Closing the air side of a wastegate actuator at 2.2 bar, this cover stands on a flat steel ledge, the datum for heights, inside a 58 mm wall (0.5 mm inner radius at its foot) whose lip is folded over it 3 mm up and ends at 26.2 mm radius. There it squeezes a rubber bead, 1.5 mm wide and 2.55 mm tall on a 26.9 mm radius, by 20 to 30%, and lets the bead's 0.8 mm web out inward. It also stops a piston's rubber crown at 19.8 mm under 92 N (the rubber is 2 mm thick, but 1 mm over a rivet within 5 mm of the axis), keeps air space round that stop and round the piston's rubber sleeve (40 mm across at the crown, 43 mm at the ledge), and carries a hose barb at 12.3 mm, with an 8.6 mm foot, a 5.9 mm spigot and 100 N sideways 14.5 mm out; 100,000 a year, in road salt, at most 30 mm high.

The squeeze should depend on one pressed dimension, so the rim turns down and stands on the ledge, leaving a groove 2 mm deep: (2.55 − 2) / 2.55 = 22%. The groove's inner side drops to a 1.4 mm throat, which passes the web but not the bead.

I draw the cap from 1 mm DC01 and plate it after the barb is brazed in. A conical recess 3.5 mm deep forms the stop, and the space around it stays open to the barb. A 1.2 mm raised button in the recess floor keeps the steel off the thin rubber over the rivet; contact falls on a ring of about 7 mm radius, where the rubber is full thickness.

A round wall gives the barb no seat, so a pad is embossed 1.25 mm outward. Its flat is 8.7 mm across, and its 6 mm hole leaves 0.05 mm a side for braze. It is pressed after drawing, since it would lock the cap on the punch.

The model, in FreeCAD:

```python
"""Cap. Its flange is a groove for the bead; the turned-down rim stands on the body's ledge and so sets the squeeze.
Its wall is round as drawn; the pad, a flat seat for the barb, is then embossed from inside."""

from math import copysign, hypot, radians, tan
import FreeCAD as App
import Part
from FreeCAD import Vector

CAN_R, CAN_H, CAN_CORNER, SHELL_T = 24.25, 58.5, 3, 1
RECESS_R, RECESS_FLOOR_R, RECESS_DEPTH = 11.7, 7.8, 3.5
BUTTON_R, BUTTON_FOOT_R, BUTTON_H = 4.4, 6.3, 1.2
CRIMP_R = 30
CRIMP_Z = 33.2
CRIMP_W = 5
TIGHT_BEND, GROOVE_SLOPE = 0.5, 50
CAP_PLAY, THROAT = 0.15, 1.4  # cap's rim to lip, and the slit through which the web leaves the groove
PAD_R, PAD_H, PAD_SLOPE, PAD_BLEND, BARB_Z = 5.2, 1.25, 45, 2, 12.3
BARB_HOLE_D = 6
BORE_R = CAN_R - SHELL_T
SEAL_Z, GROOVE_H = CRIMP_Z + SHELL_T, CRIMP_W - 3 * SHELL_T
CAP_H, CAP_RIM_R = CAN_H - SEAL_Z, CRIMP_R - SHELL_T - CAP_PLAY
PAD_Y = -CAN_R - PAD_H


def contour(corners, inset=0):
    """The points of a line through corners (r, z), rounded where they are (r, z, radius), moved to its left by inset:
    its start, three points for each arc, and its end."""
    points = [Vector(c[0], 0, c[1]) for c in corners]
    normals = []
    for a, b in zip(points, points[1:]):
        along = (b - a).normalize()
        normals.append(Vector(-along.z, 0, along.x))
    path = [points[0] + normals[0] * inset]
    for corner, point, n1, n2 in zip(corners[1:-1], points[1:-1], normals, normals[1:]):
        radius = copysign(corner[2], n2.cross(n1).y)  # positive where the line turns left
        middle = (n1 + n2).normalize()
        centre = point + middle * (radius / middle.dot(n1))
        path += [centre - n * (radius - inset) for n in (n1, middle, n2)]
    return path + [points[-1] + normals[-1] * inset]


def wall(thickness, *corners):
    """The half section of a shell of one thickness, which lies to the left of its contour."""
    outer, inner = contour(corners), contour(corners, thickness)
    edges = []
    last = inner[0]
    for path in (outer, inner[::-1]):
        edges.append(Part.LineSegment(last, path[0]).toShape())
        last = path[0]
        for start, middle, end in zip(path[1:-1:3], path[2:-1:3], path[3:-1:3]):
            edges.append(Part.LineSegment(last, start).toShape())
            edges.append(Part.Arc(start, middle, end).toShape())
            last = end
        edges.append(Part.LineSegment(last, path[-1]).toShape())
        last = path[-1]
    return Part.Face(Part.Wire(edges))


def pad_cone(radius, y):
    """A cone that starts at y and widens inwards."""
    return Part.makeCone(radius, radius + depth * tan(radians(PAD_SLOPE)), depth,
                         Vector(0, y, BARB_Z), Vector(0, 1, 0))


def circles_at(shape, y):
    """The circular edges centred at y."""
    return [e for e in shape.Edges if isinstance(e.Curve, Part.Circle) and abs(e.Curve.Center.y - y) < 1e-4]


def splines(shape):
    """The edges where a cone of the pad meets the round wall, and those of its blends."""
    return [e for e in shape.Edges if isinstance(e.Curve, Part.BSplineCurve)]


pad = True

floor, depth = CAP_H - RECESS_DEPTH, 2 * PAD_H + SHELL_T / 2
roof, bend = GROOVE_H + SHELL_T, TIGHT_BEND + SHELL_T
valley = THROAT + bend - TIGHT_BEND / tan(radians(GROOVE_SLOPE / 2))
flange = [(CAP_RIM_R, 0), (CAP_RIM_R, roof, bend), (CAN_R + (roof - valley) * tan(radians(GROOVE_SLOPE)), roof, bend),
          (CAN_R, valley, TIGHT_BEND)]
cap = wall(SHELL_T, *flange, (CAN_R, CAP_H, CAN_CORNER), (RECESS_R, CAP_H, 4), (RECESS_FLOOR_R, floor, 2),
           (BUTTON_FOOT_R, floor, 2), (BUTTON_R, floor + BUTTON_H, 3), (0, floor + BUTTON_H))
cap = cap.revolve(Vector(0, 0, 0), Vector(0, 0, 1), 360)
rim = min(cap.Faces, key=lambda f: f.CenterOfMass.z)
cap = cap.makeFillet(TIGHT_BEND - CAP_PLAY, [max(rim.Edges, key=lambda e: e.Length)])

if pad:
    # the pad's root ends within the wall
    root = Part.makeCylinder(BORE_R + SHELL_T / 2, CAP_H)
    cap = cap.fuse(pad_cone(PAD_R, PAD_Y).cut(root))
    cap = cap.makeFillet(PAD_BLEND, splines(cap) + circles_at(cap, PAD_Y))

    cap = cap.cut(pad_cone(PAD_R - SHELL_T * tan(radians(PAD_SLOPE / 2)), PAD_Y + SHELL_T))
    inside = []
    for edge in splines(cap):
        start = edge.valueAt(edge.FirstParameter)
        if hypot(start.x, start.y) < BORE_R + SHELL_T / 2:
            inside.append(edge)
    cap = cap.makeFillet(PAD_BLEND + SHELL_T, inside)
    cap = cap.makeFillet(PAD_BLEND - SHELL_T, circles_at(cap, PAD_Y + SHELL_T))
    cap = cap.cut(Part.makeCylinder(BARB_HOLE_D / 2, SHELL_T, Vector(0, PAD_Y, BARB_Z), Vector(0, 1, 0)))

result = cap
Part.show(result)
```
